Finger and thumb turn this knob to tighten a guitar capo. It is pressed for good on the head of an M4 screw and travels with it.

Heights are from the top of the screw's boss, with the screw 0.9 mm in from its open stop:
- The screw's head is 5.52 mm across and runs from 4.1 to 7.6 mm. Its knurl is rolled up 0.15 mm larger and bites into the knob. The top 0.8 mm is a plain pilot, 5.4 mm across, that starts the head square.
- The boss fits in a circle of 7.8 mm radius. Beyond a radius of 8.7 mm the frame lies at least 3.4 mm below the boss's top.
- The neck arm's cheeks flank the boss under the knob and swing down as the screw goes in. At the end of travel their highest point under the knob is 3.4 mm below the boss's top.
- The knob moves down 4.1 mm from here and must touch nothing.
- Its grip should start no more than 1.5 mm above the boss, to keep the capo low.
- Room: 25 mm across, up to a height of 12 mm.
- Torque: 0.04 N m in use, 0.25 N m at worst, with sweaty fingers.
- 50,000 a year, with a smooth top.

The grip starts 1.2 mm above the boss but has to drop 4.1 mm, so a solid knob would strike the boss. This one is cupped underneath, 17.5 mm across and 3.2 mm deep, and sinks around it. At the end of travel its rim is 2.9 mm below the boss's top, half a millimetre clear of the frame and of the arm's cheeks.

It is turned from 6061 aluminium bar and anodised. At 20 mm across, the worst torque takes 250 / 20 = 12.5 N from each finger. A diamond knurl of about 1.1 mm pitch and 0.3 mm depth holds sweaty fingers, and the rim behind it is still 0.95 mm thick.

The socket is 5.5 mm across and 3.2 mm deep, flat-bottomed, with a chamfered mouth to lead the screw's head in. A low dome closes the top and leaves 1.3 mm over the socket's centre.

CAD program (FreeCAD, mm):

```python
"""Knob. Z runs up from the underside of the rim, which is 1.2 mm above the boss's top in the brief's position."""

import math
import FreeCAD as App
import Part
from FreeCAD import Vector

KNOB_D = 20
KNOB_H = 7.7
RIM_H, RIM_CHAMFER, RIM_EDGE, DOME_D = 5.8, 0.4, 0.2, 18
KNURL_PITCH, KNURL_ROW, KNURL_DEPTH = 1.1, 1.4, 0.3
KNURL_TEETH = round(math.pi * KNOB_D / KNURL_PITCH)
DOME_R = (DOME_D ** 2 / 4 + (KNOB_H - RIM_H) ** 2) / (2 * (KNOB_H - RIM_H))
CUP_D, CUP_H = 17.5, 3.2  # sinks over the boss
SOCKET_D, SOCKET_H, SOCKET_LEAD = 5.5, 3.2, 0.2


def knurl():
    """A drum of diamond points, in rows that are set off by half a pitch."""
    teeth, step = KNURL_TEETH, KNURL_ROW / 2
    rows = int(RIM_H / step) + 5

    def point(column, row):
        radius = KNOB_D / 2 - KNURL_DEPTH * ((column + row) % 2)
        angle = math.pi * column / teeth
        return Vector(radius * math.cos(angle), radius * math.sin(angle), (row - 0.5) * step)

    def face(points):
        return Part.Face(Part.makePolygon(points + points[:1]))

    faces = [face([point(column, row) for column in range(2 * teeth)]) for row in (0, rows)]
    for column in range(2 * teeth):
        for row in range(column % 2, rows + 1, 2):
            faces += [face([point(column, row), point(column + side, row), point(column, row + up)])
                      for side in (-1, 1) for up in (-1, 1) if 0 <= row + up <= rows]
    return Part.Solid(Part.Shell(faces))


dome_mid = Vector(DOME_D / 4, 0, KNOB_H - DOME_R + math.sqrt(DOME_R ** 2 - (DOME_D / 4) ** 2))

# Both 45 degree rim chamfers run on 1 mm past the knurl, whose points set KNOB_D
rim = Part.makePolygon([
    Vector(0, 0, KNOB_H),
    Vector(0, 0, 0),
    Vector(KNOB_D / 2 - RIM_EDGE, 0, 0),
    Vector(KNOB_D / 2 + 1, 0, RIM_EDGE + 1),
    Vector(KNOB_D / 2 + 1, 0, RIM_H - RIM_CHAMFER - 1),
    Vector(KNOB_D / 2 - RIM_CHAMFER, 0, RIM_H),
    Vector(DOME_D / 2, 0, RIM_H),
])
dome = Part.Arc(Vector(DOME_D / 2, 0, RIM_H), dome_mid, Vector(0, 0, KNOB_H)).toShape()
profile = Part.Face(Part.Wire(rim.Edges + [dome]))

# The seam lies in a groove, between two columns of points
blank = profile.revolve(Vector(0, 0, 0), Vector(0, 0, 1), 360)
blank = blank.rotated(Vector(0, 0, 0), Vector(0, 0, 1), 90 / KNURL_TEETH)

cup = Part.makeCylinder(CUP_D / 2, CUP_H)
socket = Part.makeCylinder(SOCKET_D / 2, SOCKET_H, Vector(0, 0, CUP_H))
lead = Part.makeCone(SOCKET_D / 2 + SOCKET_LEAD, SOCKET_D / 2, SOCKET_LEAD, Vector(0, 0, CUP_H))

knob = blank.common(knurl()).cut(cup).cut(socket).cut(lead)

result = knob
Part.show(result)
```
